A gearbox head drives two brushes on one 10 mm cross shaft. Each side of the head needs a closure that also carries the shaft. Two per machine, 400 a year.

Distances run outward along the shaft from the head's middle. The head's side face is at 17.5 mm, 35 × 37.5 mm (20 mm from the shaft's axis on one side, 17.5 mm on the other three), with a 29 mm bore and four M3 threads at ±13.8 mm in both directions. The ball bearing, 10 × 19 × 5 mm, lies from 25 to 30 mm (0.2 mm further in on one side, for end play) and is already pressed on the shaft, so this part has to slide over it. On one side of the head the shaft's bevel gear turns inside this part: its hub, 20 mm across, reaches out to 24 mm. The gears' teeth stay within 14 mm. Grease must stay in and dust out: use a lip seal 10 × 17 × 3 mm.

The turning brush begins at 25 mm; its hub is hollow there, 38 mm across, as far as 48 mm. A side knock pushes the shaft outward with 100 N.

Everything that matters is round and on one axis, so the cap is turned from 6061-T6, with spigot and seats cut in one chucking. That keeps the bearing true to the head's bore.

A 28.96 mm spigot, 3 mm long, centres it in the head. The flange is 46 mm across and 4 mm thick, with four 3.4 mm holes, and ends 3.5 mm short of the brush (only 0.5 mm at the 3 mm high heads of the M3 cap screws, or 0.3 mm with the end play taken up, so they go in without washers). From there a boss of 27 mm reaches into the brush's hollow hub to 35 mm, with 5.5 mm of air round it. The bearing thus sits inside the brush's hub and the head stays narrow.

The bearing's seat is 19.01 mm, so the cap slides over the fitted bearing. The seat ends in a shoulder at 30 mm, which takes the 100 N knock and passes 25 N to each screw. Beyond it lies the 17 mm seat for the seal.

CAD program (CadQuery, mm):

```python
"""Bearing cap."""

import cadquery as cq

SIDES = (1, -1)
CLEARANCE = {3: 3.4, 4: 4.5, 5: 5.5}
lead_in = 0.3
head_half = 17.5
head_bore = 29
head_bearing, head_bearing_x = (10, 19, 5), 25  # 6800-2RS
cap_play = 0.01
head_seal = (10, 17, 3)
cap_d, cap_t, cap_boss_d, cap_end, cap_screw = 46, 4, 27, 35, 13.8
shaft_d = 10


def chamfered(profile):
    """(diameter, z) points of a turned profile; a third number is the corner's chamfer."""
    points, corners = [], [cq.Vector(p[0] / 2, p[1]) for p in profile]
    for k, p in enumerate(profile):
        near = [corners[k] + (corners[j % len(profile)] - corners[k]).normalized() * p[2] for j in (k - 1, k + 1)] if len(p) > 2 else [corners[k]]
        points += [(round(2 * v.x, 4), round(v.y, 4)) for v in near]
    return points


def half_section(profile):
    """The half section of a turned piece, ready to revolve about z."""
    return cq.Workplane("XZ").polyline([(d / 2, z) for d, z in chamfered(profile)]).close()


cap_screws = [(u * cap_screw, v * cap_screw) for u in SIDES for v in SIDES]
bearing_end = head_bearing_x + head_bearing[2]
cap_spigot = head_half - 3
cap_profile = [(24, cap_spigot, lead_in), (head_bore - 0.04, cap_spigot, lead_in), (head_bore - 0.04, head_half), (cap_d, head_half, 0.3), (cap_d, head_half + cap_t, 0.8), (cap_boss_d, head_half + cap_t),
               (cap_boss_d, cap_end, 1), (shaft_d + 1, cap_end), (shaft_d + 1, bearing_end + 0.5 + head_seal[2]), (head_seal[1], bearing_end + 0.5 + head_seal[2]), (head_seal[1], bearing_end, lead_in),
               (head_bearing[1] + cap_play, bearing_end), (head_bearing[1] + cap_play, head_bearing_x - 1, 0.5), (22, head_bearing_x - 1), (22, head_half + 1), (24, head_half)]

cap = half_section(cap_profile).revolve(360, (0, 0, 0), (0, 1, 0))
cap = (
    cap.copyWorkplane(cq.Workplane("XY", origin=(0, 0, head_half + cap_t)))
    .pushPoints(cap_screws)
    .hole(CLEARANCE[3], cap_t)
)

result = cap
```
